This block closes the rear of a 50 mm bore cylinder at up to 10 bar. Set the origin on the axis at the tube face, with depths to the rear, port side up, seen from the tube.

The tube is 63.5 mm square. Between it and the block lies a gasket with a 54.3 mm rim, clamped to 2 mm; its back is open to trapped air between diameters 33 and 41. A 25 mm spigot enters 20 deep through a 24.7 x 3.5 O-ring, which must shut against the block.

Four M8 tie rods pass on a 46.5 mm square. Their 12 mm round nuts, 16 long, seat 17 deep and press with up to 10 kN each; none may stand out at the rear. The G1/4 port is 6 left and 15.5 deep. The needle is 9 right and 8 deep, with a 3 mm seat 13.5 up and the flange of its M8 x 0.75 retainer 29.25 up, over a 7 x 1 O-ring.

Room: 80 x 80 x 60 mm. Yearly need: 1,200; -29 to +82 °C.

The nuts set the depth: seated at 17 mm and 16 mm long, they reach 33 mm, so the block is 34 mm long. The spigot's well is 26 mm deep, which leaves an 8 mm floor. The block is 6061-T6, sawn from a 68.5 mm extruded bar, milled and anodised.

The nuts sit in 13 mm counterbores 17 mm deep, 1 mm below the rear face, with 4.5 mm of wall left at the sides. Round the 9 mm rod holes each nut bears on 49.5 mm², so 10 kN gives 202 MPa. That is below the 276 MPa yield, but it is the most loaded place.

A 25.5 mm land, 2 mm long, backs the O-ring with 0.25 mm a side round the spigot. Behind it the bore widens to 27.5 mm for the air. Trapped air leaves by a 2.5 mm hole from the gasket recess into the needle's chamber, whose drill point makes the seat.

The model, in FreeCAD:

```python
"""Cap."""

import FreeCAD as App
import Part
from FreeCAD import Vector
import math

POINT = 140  # drill point angle
BLOCK, BLOCK_CORNER = 68.5, 5.8
PANEL_W, PANEL_DEPTH = 41, 0.5  # sunk field between the corner strips
FLUTE_W, FLUTE_DEPTH = 3.6, 0.4  # along each corner
CAP_L = 34
TOP = BLOCK / 2 - PANEL_DEPTH  # port face above the axis
LEAD_ANGLE = 30
M8 = 8
M8_CLEAR = 9
TIE_SQUARE = 46.5
SLEEVE_SEAT_D, SLEEVE_SEAT_DEPTH = 13, 17
RECESS_D, RECESS_DEPTH = 54, 2
PORT_X = -6
PORT_Z = -15.5
PORT_D = 13.16
PORT_DRILL_D, PORT_TAP, PORT_DRILL = 11.8, 13, 29.5
WELL_D = 25.5
CAP_WELL = 26
LAND_L, AIRWAY_D, AIRWAY_L = 2, 27.5, 18  # a close land backs the cushion O-ring; behind it the air has room
NEEDLE_X, NEEDLE_Z, POCKET_D, POCKET_DEPTH = 9, -8, 10, 4.5
RETAINER_DRILL_D = 7.2
RETAINER_TAP = 15.7
RETAINER_NECK_L = 2
NECK_SEAT_D = 8.5
NECK_LEAD = 0.3
SEAT_D, SEAT_Y, SEAT_DRILL, BLEED_D, BLEED_Y = 3, 13.5, 26, 2.5, 16.5
CHAMBER_DEPTH = TOP - SEAT_Y - (RETAINER_DRILL_D - SEAT_D) / 2 / math.tan(math.radians(POINT / 2))  # the drill's point makes the seat

DOWN = Vector(0, 0, -1)


def tan(degrees):
    return math.tan(math.radians(degrees))


def point_l(d):
    return d / 2 / tan(POINT / 2)


def polygon_face(points):
    return Part.Face(Part.makePolygon(points + points[:1]))


def groove(distance, width, depth, angle, length):
    """A bar that sinks a field with sloped sides into the face at x = distance."""
    outer = width / 2
    inner = outer - 2 * depth / tan(angle)
    return polygon_face([
        Vector(distance - depth, -inner, 0),
        Vector(distance + depth, -outer, 0),
        Vector(distance + depth, outer, 0),
        Vector(distance - depth, inner, 0),
    ]).extrude(Vector(0, 0, -length))


def bore(x, z, profile):
    """A turned cutter that enters the port face; the profile is in (radius, height)."""
    face = polygon_face([Vector(x + r, TOP + h, z) for r, h in profile])
    return face.revolve(Vector(x, TOP, z), Vector(0, 1, 0), 360)


def end_block(length, well):
    """The block without its tie rod holes. The face toward the tube is z = 0, and the port face is +y."""
    block = Part.makeBox(BLOCK, BLOCK, length, Vector(-BLOCK / 2, -BLOCK / 2, -length))
    corners = [e for e in block.Edges if abs(e.tangentAt(e.FirstParameter).z) > 0.5]
    block = block.makeChamfer(BLOCK_CORNER, corners)
    flute = groove((BLOCK - BLOCK_CORNER) / math.sqrt(2), FLUTE_W + 2 * FLUTE_DEPTH, FLUTE_DEPTH, 45, length)
    panel = groove(BLOCK / 2, PANEL_W + PANEL_DEPTH, PANEL_DEPTH, 60, length)
    for angle in (0, 90, 180, 270):
        block = block.cut(flute.rotated(Vector(0, 0, 0), Vector(0, 0, 1), angle + 45))
        block = block.cut(panel.rotated(Vector(0, 0, 0), Vector(0, 0, 1), angle))

    recess = Part.makeCylinder(RECESS_D / 2, RECESS_DEPTH, Vector(0, 0, 0), DOWN)
    cushion = Part.makeCylinder(WELL_D / 2, well, Vector(0, 0, 0), DOWN)
    airway = Part.makeCylinder(AIRWAY_D / 2, AIRWAY_L, Vector(0, 0, -RECESS_DEPTH - LAND_L), DOWN)
    port = bore(PORT_X, PORT_Z, [
        (0, 0),
        (PORT_D / 2, 0),
        (PORT_D / 2, -PORT_TAP),
        (PORT_DRILL_D / 2, -PORT_TAP),
        (PORT_DRILL_D / 2, -PORT_DRILL),
        (0, -PORT_DRILL - point_l(PORT_DRILL_D)),
    ])
    needle = bore(NEEDLE_X, NEEDLE_Z, [
        (0, 0),
        (POCKET_D / 2, 0),
        (POCKET_D / 2, -POCKET_DEPTH),
        (NECK_SEAT_D / 2 + NECK_LEAD, -POCKET_DEPTH),
        (NECK_SEAT_D / 2, -POCKET_DEPTH - NECK_LEAD / tan(LEAD_ANGLE)),
        (NECK_SEAT_D / 2, -POCKET_DEPTH - RETAINER_NECK_L),
        (M8 / 2, -POCKET_DEPTH - RETAINER_NECK_L),
        (M8 / 2, -RETAINER_TAP),
        (RETAINER_DRILL_D / 2, -RETAINER_TAP),
        (RETAINER_DRILL_D / 2, -CHAMBER_DEPTH),
        (SEAT_D / 2, SEAT_Y - TOP),
        (SEAT_D / 2, -SEAT_DRILL),
        (0, -SEAT_DRILL - point_l(SEAT_D)),
    ])
    bleed = Part.makeCylinder(BLEED_D / 2, -NEEDLE_Z, Vector(NEEDLE_X, BLEED_Y, 0), DOWN)
    return block.cut(recess).cut(cushion).cut(airway).cut(port).cut(needle).cut(bleed)


cap = end_block(CAP_L, CAP_WELL)
for x in (-TIE_SQUARE / 2, TIE_SQUARE / 2):
    for y in (-TIE_SQUARE / 2, TIE_SQUARE / 2):
        base = Vector(x, y, -CAP_L)
        cap = cap.cut(Part.makeCylinder(M8_CLEAR / 2, CAP_L, base))
        cap = cap.cut(Part.makeCylinder(SLEEVE_SEAT_D / 2, SLEEVE_SEAT_DEPTH, base))

result = cap.removeSplitter()
Part.show(result)
```
